This body joins all parts of a small sumo robot; ten are needed yearly. Datum, mm: x from the middle, y rearward from the front of the upright face, z up from the underside.
- Ranger: 16 mm cans, x=±13, z=28.5, from y=−2 to 10.
- Sensor board: 21 wide, y=−22 to 15.2, z=5.5; emitter/receiver x=±5.5, y=−7.
- Castor below: M3 bolts, x=±20, y=16.
- Servos below: 22.8 long, 12.2 deep, centre y=55.7, axis z=−4.6, inner ends x=±10.1. Their 44 mm tyres turn about y=61 and reach y=83.
- Skid below: foot 8×22, y=59.5, top z=1; 2 mm screws, y=52 and 67.
- Cell holder: 74×21, centre y=61, base z=6.5; 2 mm screws, x=±20, y=54.5.
- Breadboard: 45×34.5, centre y=32.8, base z=7.5, stuck to the plate with putty.
- Upright boards, 1.6 thick: front y=75.5, foot z=3.5; 18 wide at x=−19.7, 30 at x=20.7; 2 mm screws (x/z) −25.7/18.75, −13.7/18.75, 8.7/15, 22.5/6.9.
- Switch: 12.7×6.9, base (−2.5/76.75/22), lugs 4.7 apart.
- Servo plugs, 7.6×2.5, pass up near x=16, y=73.
- Loads: rearward 50 N at front edge, 30 N at z=37, 10 N atop narrow board; 35 N down on it.

With this many neighbours and ten a year, one PLA filament print replaces a set of plates and brackets. It prints plate down.

The plate is 50 × 96.5 × 4.5 mm. Servo seats 1.5 mm deep, plus 0.5 mm for glue, leave 2.5 mm above them. Two 2 mm saddles carry the cell holder and lengthen the thread for its screws.

An upright 3 mm face takes the ranger in 16.5 mm holes, and its 22 mm mouth passes the sensor board. The 30 N push bends this face across the layers, so four ribs brace it from the front. Above them the stress is about 30 × 21 / (30.5 × 3²/6) = 14 MPa.

The boards stand in a 1 mm groove, so the 35 N goes into the plate. A wall and two posts take their screws; the 10 N needs testing. The switch sits in a pocket on a tower whose overhang slopes at 45°, so it prints without support. An 8.5 × 5 mm slot passes one servo plug beside the other servo's lead.

The model, in build123d:

```python
"""Chassis."""

from build123d import *

UP = (Align.CENTER, Align.CENTER, Align.MIN)
DOWN = (Align.CENTER, Align.CENTER, Align.MAX)
SIDES = (-1, 1)
PLATE_W, PLATE_T = 50, 4.5
PLATE_L = 96.5  # the rear edge lies just inside the tyres
LIP = 15
FACE_H, FACE_T = 34.5, 3
EYE_PITCH, EYE_D = 26, 16.5  # for the cans of an HC-SR04 ranger
EYE_Z = PLATE_T + 24
MOUTH_W, MOUTH_H, MOUTH_R = 22, 14.5, 7
RIB_T, RIB_H, RIB_L, RIB_INSET = 2.4, 11.5, 14.5, 1
SEAT_DEPTH, SEAT_PLAY = 1.5, 0.3  # seats for 9 g micro servos
SEAT_LEDGE, SEAT_GLUE = 2, 0.5  # each servo stops on two ledges, with a line of hot glue between them
WINDOW_L, WINDOW_W = 19, 8  # the line sensor looks down through it
LEAD_IN, BOLT_LEAD_IN = 0.4, 0.3
FORMER_PILOT = 1.6
FORMER_HOLE = 2.2
SERVO_L = 22.8
SERVO_W = 12.2
SERVO_MID = SERVO_W / 2 - SERVO_L / 2
SERVO_BOTTOM = -15.9
SERVO_X = 26  # from the middle to the ears
AXLE_Y = 61
SEAT_L = PLATE_W / 2 - SERVO_X - SERVO_BOTTOM
SEAT_PLACES = [(side * (PLATE_W - SEAT_L) / 2, AXLE_Y + SERVO_MID) for side in SIDES]
CASTOR_Y = 16
BOLT_PITCH = 40
BOLT_HOLE = 3.4
BOARD_T = 1.6
OPTIC_Y = -7
HOLDER_W = 21
HOLDER_SCREW_PITCH = 40
HOLDER_SCREW_Y = -6.5
SADDLE_W, SADDLE_L, SADDLE_H, SADDLE_Y = 6, 15, 2, AXLE_Y - 1.5  # the holder is screwed down on two of them
HOLDER_Z = PLATE_T + SADDLE_H
HOLDER_SCREWS = [(side * HOLDER_SCREW_PITCH / 2, AXLE_Y + HOLDER_SCREW_Y) for side in SIDES]
RACK_Y, RACK_T = AXLE_Y + HOLDER_W / 2 + 0.5, 3.5
BACK_Y, REAR_Y = RACK_Y + RACK_T, PLATE_L - LIP
GROOVE_DEPTH, BOARD_PLAY = 1, 0.2  # the boards stand in a groove, against the tower's sides
TOWER_W, TOWER_TOP, TOWER_FOOT, TOWER_WAIST = 16, 25.5, 6, 12
WALL_T, WALL_TOP, WALL_RAIL = 2, 23.5, 15  # under its rail the wall leaves air and room for solder
INNER_POST_W, INNER_POST_TOP, OUTER_POST_W, OUTER_POST_TOP = 6, 18.5, 5, 10.5  # the servo leads come up between the posts
LEAD_SLOT_W = 5  # in the plate between the posts: one servo's plug passes beside the other's lead
SWITCH_L = 12.7
SWITCH_W = 6.9
SWITCH_H = 8
SWITCH_LUG_PITCH = 4.7
SWITCH_X, SWITCH_Y, SWITCH_Z = -2.5, (RACK_Y + REAR_Y) / 2, 22
SWITCH_PLAY, LUG_SLOT_W, LUG_SLOT_TOP = 0.15, 3, 20.5
CHARGER_W, CHARGER_H = 18, 27.5
CHARGER_X, CHARGER_Z = SWITCH_X - TOWER_W / 2 - BOARD_PLAY - CHARGER_W / 2, PLATE_T - GROOVE_DEPTH + CHARGER_H / 2
CHARGER_SCREWS = [(side * 6, 1.5) for side in SIDES]
CONVERTER_W, CONVERTER_H = 30, 26
CONVERTER_X, CONVERTER_Z = SWITCH_X + TOWER_W / 2 + BOARD_PLAY + CONVERTER_W / 2, PLATE_T - GROOVE_DEPTH + CONVERTER_H / 2
CONVERTER_SCREWS = [(12, -1.5), (-1.8, -9.6)]
BOARD_SCREWS = [(x - u, z + v) for x, z, places in ((CHARGER_X, CHARGER_Z, CHARGER_SCREWS), (CONVERTER_X, CONVERTER_Z, CONVERTER_SCREWS)) for u, v in places]
TAIL_W = 8
TAIL_FOOT_Y = 59.5
TAIL_FOOT_L = 22
TAIL_SEAT, TAIL_PLAY, TAIL_SCREW_PITCH = 1, 0.15, 15
TAIL_SCREWS = [(0, TAIL_FOOT_Y + side * TAIL_SCREW_PITCH / 2) for side in SIDES]


def upright(x, y, z, facing=1):
    """z toward the rear (or the front), y up."""
    return Location(Plane((x, y, z), x_dir=(-facing, 0, 0), z_dir=(0, facing, 0)))


def chassis_rack():
    """What carries the charger, the switch and the converter."""
    left, right, outer = SWITCH_X - TOWER_W / 2, SWITCH_X + TOWER_W / 2, CHARGER_X - CHARGER_W / 2
    floor, overhang, relief = PLATE_T - GROOVE_DEPTH, REAR_Y - RACK_Y - TOWER_FOOT, RACK_T - WALL_T
    with BuildPart() as rack:
        with BuildSketch(Plane.YZ.offset(left)):  # tower; wires pass behind its foot
            Polygon((RACK_Y, floor), (RACK_Y + TOWER_FOOT, floor), (RACK_Y + TOWER_FOOT, TOWER_WAIST), (REAR_Y, TOWER_WAIST + overhang), (REAR_Y, TOWER_TOP), (RACK_Y, TOWER_TOP), align=None)
        extrude(amount=TOWER_W)
        with Locations((SWITCH_X, SWITCH_Y, SWITCH_Z)):
            Box(SWITCH_L + 2 * SWITCH_PLAY, SWITCH_W + 2 * SWITCH_PLAY, SWITCH_H, align=UP, mode=Mode.SUBTRACT)
        chamfer(rack.faces().sort_by(Axis.Z)[-1].inner_wires()[0].edges(), BOLT_LEAD_IN)
        with Locations((SWITCH_X, SWITCH_Y, TOWER_WAIST)):  # a slot for each lug; the middle one's wire rises in front of the switch
            with GridLocations(SWITCH_LUG_PITCH, 0, 3, 1):
                Box(LUG_SLOT_W, TOWER_W, LUG_SLOT_TOP - TOWER_WAIST, align=UP, mode=Mode.SUBTRACT)
                Box(LUG_SLOT_W, SWITCH_W, SWITCH_Z - TOWER_WAIST, align=UP, mode=Mode.SUBTRACT)
            Box(LUG_SLOT_W, SWITCH_W, TOWER_TOP, align=(Align.CENTER, Align.MAX, Align.MIN), mode=Mode.SUBTRACT)
        with BuildSketch(Plane.XZ.offset(-BACK_Y)):  # wall and posts
            Polygon((left, PLATE_T), (left, WALL_TOP), (outer, WALL_TOP), (outer, WALL_RAIL), (-PLATE_W / 2, WALL_RAIL + outer + PLATE_W / 2), (-PLATE_W / 2, PLATE_T), align=None)
            with Locations((right, PLATE_T)):
                Rectangle(INNER_POST_W, INNER_POST_TOP - PLATE_T, align=Align.MIN)
            with Locations((PLATE_W / 2 - OUTER_POST_W, PLATE_T)):
                Rectangle(OUTER_POST_W, OUTER_POST_TOP - PLATE_T, align=Align.MIN)
        extrude(amount=RACK_T)
        with BuildSketch(Plane.YZ.offset(outer)):
            Polygon((BACK_Y, PLATE_T), (BACK_Y, WALL_RAIL), (BACK_Y - relief, WALL_RAIL - relief), (BACK_Y - relief, PLATE_T), align=None)
        extrude(amount=left - outer, mode=Mode.SUBTRACT)
        with Locations(*[upright(x, BACK_Y, z) for x, z in BOARD_SCREWS]):
            CounterSinkHole(FORMER_PILOT / 2, FORMER_HOLE / 2, RACK_T, counter_sink_angle=90)
    return rack.part


rib_x = [side * x for side in SIDES for x in (MOUTH_W / 2 + RIB_T / 2, PLATE_W / 2 - RIB_INSET - RIB_T / 2)]
rack = chassis_rack()
with BuildPart() as chassis:
    with Locations((0, PLATE_L / 2 - LIP, 0)):
        Box(PLATE_W, PLATE_L, PLATE_T, align=UP)
    with BuildSketch(Plane.XZ):  # face
        with Locations((0, PLATE_T + FACE_H / 2)):
            Rectangle(PLATE_W, FACE_H)
        with Locations((0, PLATE_T + MOUTH_H - MOUTH_W / 2)):
            RectangleRounded(MOUTH_W, MOUTH_W, MOUTH_R, mode=Mode.SUBTRACT)
        with Locations(*[(side * EYE_PITCH / 2, EYE_Z) for side in SIDES]):
            Circle(EYE_D / 2, mode=Mode.SUBTRACT)
    extrude(amount=-FACE_T)
    eyes = chassis.edges().filter_by(GeomType.CIRCLE).filter_by(lambda e: abs(e.radius - EYE_D / 2) < 0.01)
    chamfer(eyes.group_by(Axis.Y)[-1], LEAD_IN)
    with BuildSketch(*[Plane.YZ.offset(x) for x in rib_x]):
        Polygon((0, PLATE_T), (0, PLATE_T + RIB_H), (-RIB_L, PLATE_T), align=None)
    extrude(amount=RIB_T / 2, both=True)
    with BuildSketch():
        with Locations((0, OPTIC_Y)):
            SlotOverall(WINDOW_L, WINDOW_W)
    extrude(amount=PLATE_T, mode=Mode.SUBTRACT)
    with Locations(((SWITCH_X + TOWER_W / 2 + INNER_POST_W + PLATE_W / 2 - OUTER_POST_W) / 2, BACK_Y - LEAD_SLOT_W / 2, 0)):  # passes a servo's plug
        Box(PLATE_W / 2 - OUTER_POST_W - SWITCH_X - TOWER_W / 2 - INNER_POST_W, LEAD_SLOT_W, PLATE_T, align=UP, mode=Mode.SUBTRACT)
    with Locations((0, TAIL_FOOT_Y, 0)):
        Box(TAIL_W + 2 * TAIL_PLAY, TAIL_FOOT_L + 2 * TAIL_PLAY, TAIL_SEAT, align=UP, mode=Mode.SUBTRACT)
    chamfer(chassis.edges().group_by(Axis.Z)[0], LEAD_IN)
    with Locations(*SEAT_PLACES):  # square walls; the servo's own bevels lead it in
        Box(SEAT_L, SERVO_L + 2 * SEAT_PLAY, SEAT_DEPTH, align=UP, mode=Mode.SUBTRACT)
        Box(SEAT_L, SERVO_L - 2 * SEAT_LEDGE, SEAT_DEPTH + SEAT_GLUE, align=UP, mode=Mode.SUBTRACT)
    with BuildSketch(Plane.YZ):  # groove for the power boards
        behind = BACK_Y + BOARD_T + BOARD_PLAY
        Polygon((BACK_Y, PLATE_T), (BACK_Y, PLATE_T - GROOVE_DEPTH), (behind, PLATE_T - GROOVE_DEPTH), (behind, PLATE_T - LEAD_IN), (behind + LEAD_IN, PLATE_T), align=None)
    extrude(amount=PLATE_W / 2, both=True, mode=Mode.SUBTRACT)
    add(rack)
    with Locations(*[(x, SADDLE_Y, HOLDER_Z) for x, _ in HOLDER_SCREWS]):
        Box(SADDLE_W, SADDLE_L, SADDLE_H, align=DOWN)
    with Locations(*[(x, y, HOLDER_Z) for x, y in HOLDER_SCREWS]):
        CounterSinkHole(FORMER_PILOT / 2, FORMER_HOLE / 2, counter_sink_angle=90)
    with Locations(*[(x, y, PLATE_T) for x, y in TAIL_SCREWS]):
        Hole(FORMER_HOLE / 2, PLATE_T)
    with Locations(*[(side * BOLT_PITCH / 2, CASTOR_Y, PLATE_T) for side in SIDES]):
        CounterSinkHole(BOLT_HOLE / 2, BOLT_HOLE / 2 + BOLT_LEAD_IN, counter_sink_angle=90)

result = chassis.part
```
